For some runs our pipe crawler's joints must be centred in the pipe. Design a loose spacer that snaps between two modules and comes out again by hand.

On its axis it holds a 5 × 1 mm disc magnet, which has to touch the magnets of both neighbours. These sit flush in flat-ended caps, up to 7.3 mm across. The pipe's bore is 9.8 mm, give or take 0.1, with gentle bends. Centring within 0.5 mm is enough. Up to eight wires, 0.1 mm thick, run along the outside of the caps and must get past.

Side load is the robot's weight, 43 mN at most. Removal pulls on the magnet with about 2.5 N. 60 a year, used dry.

The disc is 0.8 mm thick, 0.2 mm less than the magnet, with a 5.2 mm through hole. A disc exactly as thick as the magnet wouldn't make sure that it touches on both sides: magnet and print can each be 0.1 mm out, and a thin magnet in a thick disc would then lie up to 0.2 mm below the upper face. At 0.8 mm the magnet is level with that face or up to 0.4 mm proud of it. The glue goes round the rim, with disc and magnet lying on a flat plate. A 0.3 mm chamfer on one face leads the magnet in.

A plain round spacer would close the gap that the wires need. Instead a 7.3 mm core, matching the caps, carries six lobes 2 mm wide. Between them are openings about 1.8 mm wide at the core and 1.05 mm deep, ample for 0.1 mm wires.

Over the lobes it measures 9.4 mm. That leaves 0.15 mm a side in the tightest pipe and 0.25 mm in the widest, half of what is allowed. The lobes' outer edges are rounded to 0.2 mm.

It is printed flat in clear resin, chamfer upward.

The part in OpenSCAD (millimetres):

```openscad
// Lobed disc. Wires and fluid pass between the lobes. It is thinner than its magnet, which so touches the neighbours on both sides. The magnet is glued in with the two lying on a flat plate.

$fn = 96;

PIPE_BORE = 9.8;
MAGNET_T = 1;
DISC_T = MAGNET_T - 0.2;  // magnet and print can each be 0.1 out
POCKET_D = 5.2;  // for a 5 x 1 disc magnet, with 0.1 of glue all round
LEAD_IN = 0.3;
BODY_CAP_D = 7.3;
LOBES = 6;
LOBE_PLAY = 0.4;
LOBE_W = 2;
LOBE_EDGE_R = 0.2;
LOBE_D = PIPE_BORE - LOBE_PLAY;

eps = 0.01;

module outline() {
    for (i = [0 : LOBES - 1])
        rotate(i * 360 / LOBES)
            translate([0, -LOBE_W / 2])
                square([LOBE_D, LOBE_W]);
    circle(d = BODY_CAP_D);
}

// Disc with rounded rims, which shapes the ends of the lobes
module rounded_disc() {
    rotate_extrude()
        hull() {
            square([LOBE_D / 2 - LOBE_EDGE_R, DISC_T]);
            for (y = [LOBE_EDGE_R, DISC_T - LOBE_EDGE_R])
                translate([LOBE_D / 2 - LOBE_EDGE_R, y])
                    circle(LOBE_EDGE_R);
        }
}

module pocket() {
    translate([0, 0, -eps])
        cylinder(d = POCKET_D, h = DISC_T + 2 * eps);
    translate([0, 0, DISC_T - LEAD_IN])
        cylinder(r1 = POCKET_D / 2, r2 = POCKET_D / 2 + LEAD_IN + eps, h = LEAD_IN + eps);
}

difference() {
    intersection() {
        rounded_disc();
        translate([0, 0, -eps])
            linear_extrude(DISC_T + 2 * eps)
                outline();
    }
    pocket();
}
```
